Front wall and roof of the equipment case behind a row of six funnels. Datum: machine's middle, front face, bench.

- Wall face y 230, roof z 575, rear plane y 430, side panels x ±459.
- Base top z 26.5, M4 screws from below at x ±200, y 241.
- Rear cover: M4 at x 0 and ±400, z 563.
- Funnels at x ±76, ±228, ±380. For each, at y 335: M10 hose unions 30 mm left and in line, an M12 union 34 mm right. The first five have a 3.2 mm line 75 mm right, y 300.
- Five such lines enter together at x 350, y 280.
- Slides 35 × 12 rest in it at x ±334, underside z 168.
- Shelf screws, M4 from behind: x ±70, ±210, z 445.
- Shelf brackets: M4 at x ±450, z 351 and 466; each upper one pulls 100 N forward. Each bracket also wraps round the corner, with two M4 in the side panel at y 239, z 382 and 435.
- Drain tube at x -100, z 169; cables at x 70, 215, 255, 290, z 70.
- 120 a year.

Wall and roof come from one blank of 1 mm DC01 steel, so the edge behind the funnels has no seam. It is laser cut and folded, then welded into the case and powder coated. At 1 mm it weighs about 5.6 kg, and 1.5 mm would add nearly 3 kg.

A 20 mm flange turns in along the foot for the base's screws. Another turns down along the roof's rear edge, which stiffens the roof and takes the rear cover. Both have holes for press-in M4 nuts.

The bracket screws lie 9 mm from the side panels. Each corner is cut back where a bracket wraps round it, so wall and side panel don't meet from z 329 to 482, and no seam takes the screws' pull there. The bracket's two screws in the side panel take it instead. 100 N at 115 mm is 11.5 N m, which puts 217 N on each of them at 53 mm apart, little for an M4. So the pull doesn't bulge the open sheet.

The slides pass through windows 39 by 14 mm. The lower edge lies 0.1 mm under the slide, so the slide rests on the powder coat. Cables, the drain tube and the bundle of lines get 20 mm holes for grommets.

The part in CadQuery (millimetres):

```python
"""Cabinet."""

import cadquery as cq

W, D, H = 920, 430, 575
THIN, THICK = 1, 1.5  # panels; plinth, shelf and mounting plates. Each is bent at an inside radius of its thickness
INNER = W / 2 - THIN  # inner face of a side panel
FOOT_H = 25
FLOOR = FOOT_H + THICK  # top of the plinth
WALL_Y = 230
LIP = 20
M4_CLEAR = 4.5
CLINCH_M4 = 5.4
GROMMET_HOLE = 20
EYELET_HOLE = 8
PITCH = 152
ROW_X = [(k - 2.5) * PITCH for k in range(6)]
SHELF_SCREW_X = (-210, -70, 70, 210)
SHELF_SCREW_Z = 445
GUSSET_Z = (330, 485)
GUSSET_FRONT_Z = (351, 466)
JAMB_X = 450
PORT_Y, AIR_DX, WASH_DX, EYELET_DX, EYELET_Y, LINES_IN = 335, -30, 34, 75, 300, (350, 280)
TROUGH_Z = 184
SPIGOT_X = -100
SPIGOT_DROP = 15
SLIDE_X = 334
SLIDE_W = 35
SLIDE_H = 12
SHOE_T = 4
SLIDE_Z = TROUGH_Z - SHOE_T - SLIDE_H
LOOM_Z, LOOM_X = 70, {"pumps": 70, "regulators": 215, "screen": 255, "mains": 290}
SIDES = (-1, 1)
BEND = 2 * THIN  # outside radius of a bend


def span(xs, ys, zs):
    """A block between two values on each axis."""
    size = [abs(b - a) for a, b in (xs, ys, zs)]
    return cq.Workplane("XY", origin=(min(xs), min(ys), min(zs))).box(*size, centered=False)


def holes(plane, origin, places, d, depth=2 * THICK):
    """Holes that run from each place against the plane's normal."""
    return cq.Workplane(plane, origin=origin).pushPoints(places).circle(d / 2).extrude(-depth)


FLANGE_IN = 11  # a screw in a flange, from the outside
SHELL_WALL = [(side * 200, WALL_Y + FLANGE_IN) for side in SIDES]
COVER_TOP = [(x, H - 12) for x in (-400, 0, 400)]
DECK_BARBS = [(x + dx, PORT_Y) for dx in (AIR_DX, 0) for x in ROW_X]
UNIONS = [(x + WASH_DX, PORT_Y) for x in ROW_X]
EYELETS = [(x + EYELET_DX, EYELET_Y) for x in ROW_X[:5]]
WALL_GROMMETS = [(SPIGOT_X, TROUGH_Z - SPIGOT_DROP), *[(x, LOOM_Z) for x in LOOM_X.values()]]
GUSSET_FRONT = [(side * JAMB_X, z) for side in SIDES for z in GUSSET_FRONT_Z]
SHELF_FIX = [(x, SHELF_SCREW_Z) for x in SHELF_SCREW_X]
DECK = (0, 0, H)
WALL = (0, WALL_Y, 0)


def gusset_relief(side):
    """The cabinet's corner is cut back where a gusset's inside radius wraps it."""
    return span((side * (W / 2 - 2), side * W), (WALL_Y - 1, WALL_Y + 2), (GUSSET_Z[0] - 1, GUSSET_Z[1] - 3))


cabinet = (
    cq.Workplane("YZ", origin=(-INNER, 0, 0))
    .moveTo(D, H - LIP)
    .lineTo(D, H - BEND)
    .tangentArcPoint((D - BEND, H), relative=False)
    .lineTo(WALL_Y + BEND, H)
    .tangentArcPoint((WALL_Y, H - BEND), relative=False)
    .lineTo(WALL_Y, FLOOR + BEND)
    .tangentArcPoint((WALL_Y + BEND, FLOOR), relative=False)
    .lineTo(WALL_Y + LIP, FLOOR)
    .lineTo(WALL_Y + LIP, FLOOR + THIN)
    .lineTo(WALL_Y + BEND, FLOOR + THIN)
    .tangentArcPoint((WALL_Y + THIN, FLOOR + BEND), relative=False)
    .lineTo(WALL_Y + THIN, H - BEND)
    .tangentArcPoint((WALL_Y + BEND, H - THIN), relative=False)
    .lineTo(D - BEND, H - THIN)
    .tangentArcPoint((D - THIN, H - BEND), relative=False)
    .lineTo(D - THIN, H - LIP)
    .close()
    .extrude(2 * INNER)
)
for side in SIDES:
    cabinet = cabinet.cut(span((side * (W / 2 - LIP - 4), side * W), (0, D), (0, FLOOR + 4)))  # clears the side panel's flange
    cabinet = cabinet.cut(gusset_relief(side))
    slot = span(
        (side * SLIDE_X - SLIDE_W / 2 - 2, side * SLIDE_X + SLIDE_W / 2 + 2),
        (WALL_Y - 2 * THIN, WALL_Y + 2 * THIN),
        (SLIDE_Z - 0.1, SLIDE_Z - 0.1 + SLIDE_H + 2),
    )
    cabinet = cabinet.cut(slot.edges("|Y").fillet(1.5))  # a slide bears on the coated lower edge

cabinet = (
    cabinet.cut(holes("XY", DECK, DECK_BARBS, 10.2))
    .cut(holes("XY", DECK, UNIONS, 12.2))
    .cut(holes("XY", DECK, EYELETS, EYELET_HOLE))
    .cut(holes("XY", DECK, [LINES_IN], GROMMET_HOLE))
    .cut(holes("XZ", WALL, WALL_GROMMETS, GROMMET_HOLE))
    .cut(holes("XZ", WALL, SHELF_FIX, M4_CLEAR))
    .cut(holes("XZ", WALL, GUSSET_FRONT, CLINCH_M4))
    .cut(holes("XZ", (0, D - THIN, 0), COVER_TOP, CLINCH_M4))
    .cut(holes("XY", (0, 0, FLOOR + THIN), SHELL_WALL, CLINCH_M4))
)

result = cabinet
```
